The foot end of a medical couch shows its state with one green lamp, set in a dark panel. Datum: centre of the opening in the cover, seen from outside.

- Cover: 3 mm plastic wall with an opening 124 x 28 mm and 4 mm corners. The panel is fitted from behind, and no fastener may show.
- Lamp: 5 mm body, 51 mm right of centre and 6 mm up. It is pushed in from behind up to a 5.8 mm flange, is glued in all round, and reaches 7.6 mm beyond that flange.
- The lamp must not stand out beyond the cover's inner face, where trolleys could knock it.
- A metal shelf lies 10 mm behind the cover's wall.
- Cleaned with mild disinfectant.
- 150 a year.

Smoked acrylic gives the dark panel, and milling it from sheet suits 150 a year.

The piece is 134 x 38 mm, which laps the opening by 5 mm all round. That lap is the glue face, so no screw shows.

Thickness follows from the lamp. It reaches 7.6 mm forward from the back face, so an 8 mm panel keeps its tip 0.4 mm behind the cover's inner face. It also stays clear of the shelf. A recess of 124 x 28 mm, 5 mm deep, continues the cover's opening and leaves a 3 mm floor. The lamp shines out of the recess through a 5.1 mm hole, visible from the side but protected by the rim.

CAD program (FreeCAD, mm):

```python
"""Status window, drawn upright in the couch's coordinates, before it is leaned 3 degrees to lie against the cover's wall: the opening's centre is at x = -101, z = 192, the glue face at y = -469, and outside is toward -y."""

import FreeCAD as App
import Part
from FreeCAD import Vector

COVER_PLAN = (-287, 287, -472, 652)
COVER_WALL = 3
WINDOW_X, WINDOW_Z, WINDOW_W, WINDOW_H, WINDOW_R = -101, 192, 124, 28, 4
WINDOW_LAP = 5
WINDOW_T = 8
WINDOW_RECESS = 5
LAMP_X, LAMP_Z, LAMP_D = -50, 198, 5


def window_block(y, depth, lap=0):
    w, h = WINDOW_W + 2 * lap, WINDOW_H + 2 * lap
    box = Part.makeBox(w, depth, h, Vector(WINDOW_X - w / 2, y, WINDOW_Z - h / 2))
    corners = [e for e in box.Edges if e.BoundBox.YLength > depth / 2]
    return box.makeFillet(WINDOW_R + lap, corners)


WINDOW_Y = COVER_PLAN[2] + COVER_WALL

part = window_block(WINDOW_Y, WINDOW_T, WINDOW_LAP)
part = part.cut(window_block(WINDOW_Y, WINDOW_RECESS))
part = part.cut(Part.makeCylinder((LAMP_D + 0.1) / 2, WINDOW_T, Vector(LAMP_X, WINDOW_Y, LAMP_Z), Vector(0, 1, 0)))

result = part
Part.show(result)
```
